Cable trays run along the floor under a robot track and need holding clear of the slab. Each tray is 300 wide and rests on one support, with its underside 160 above a steel foot plate, on which the support stands. That plate is 330 long and 50 wide, and is held by M8 anchors with 16 mm washers, 147.5 either side of its middle. The tray has two 6.6 mm holes, 100 either side of the same middle. Allow 30 kg of tray, cables and fittings on one support, in a dry but dusty hall. Six go into each track, 360 a year.

One strip folded into an upturned U gives two legs and a level top without any joint but the welds at the foot. I cut it 40 wide from 4 mm S235.

The legs are 254 apart over their outsides. That leaves 12.5 between each leg and the anchor's washer, and lets a hand reach the nuts under the tray from the open sides. Thirty kilograms spread over the 250 span bend the top by 300 x 250 / 8 = 9.4 N m, or 88 MPa in a 40 x 4 strip, even if the legs gave no help. That suits cables; it is not a step to stand on. The two holes are 7 mm for M6 screws with nuts below. The strip is tumbled, welded to its foot and then zinc plated, so the welds are covered too.

The part in FreeCAD (millimetres):

```python
"""Trestle. z = 0 is the underside of the foot plate, which is 5 thick; the legs start on its top, at z = 5."""

import FreeCAD as App
import Part
from FreeCAD import Vector

SHEET_HOLE = 7
TRAY_Z = 165
TRAY_SCREWS = 200
TRESTLE_W = 250
TRESTLE_B = 40
TRESTLE_T = 4
TRESTLE_FOOT = (330, 50, 5)
SIDES = (-1, 1)


def bend_radius(t):
    return t if t < 6 else 1.5 * t


def rounded_block(width, top, radius):
    """A block from the foot plate up, with its two top edges along y rounded."""
    bottom = TRESTLE_FOOT[2]
    block = Part.makeBox(width, TRESTLE_B, top - bottom, Vector(-width / 2, -TRESTLE_B / 2, bottom))
    edges = [
        e for e in block.Edges
        if abs(e.CenterOfMass.z - top) < 1e-4 and abs(abs(e.CenterOfMass.x) - width / 2) < 1e-4
    ]
    return block.makeFillet(radius, edges)


inner_r = bend_radius(TRESTLE_T)
outer = rounded_block(TRESTLE_W + TRESTLE_T, TRAY_Z, inner_r + TRESTLE_T)
inner = rounded_block(TRESTLE_W - TRESTLE_T, TRAY_Z - TRESTLE_T, inner_r)
trestle = outer.cut(inner)

for s in SIDES:
    hole = Part.makeCylinder(SHEET_HOLE / 2, TRESTLE_T + 2, Vector(s * TRAY_SCREWS / 2, 0, TRAY_Z - TRESTLE_T - 1))
    trestle = trestle.cut(hole)

result = trestle
Part.show(result)
```
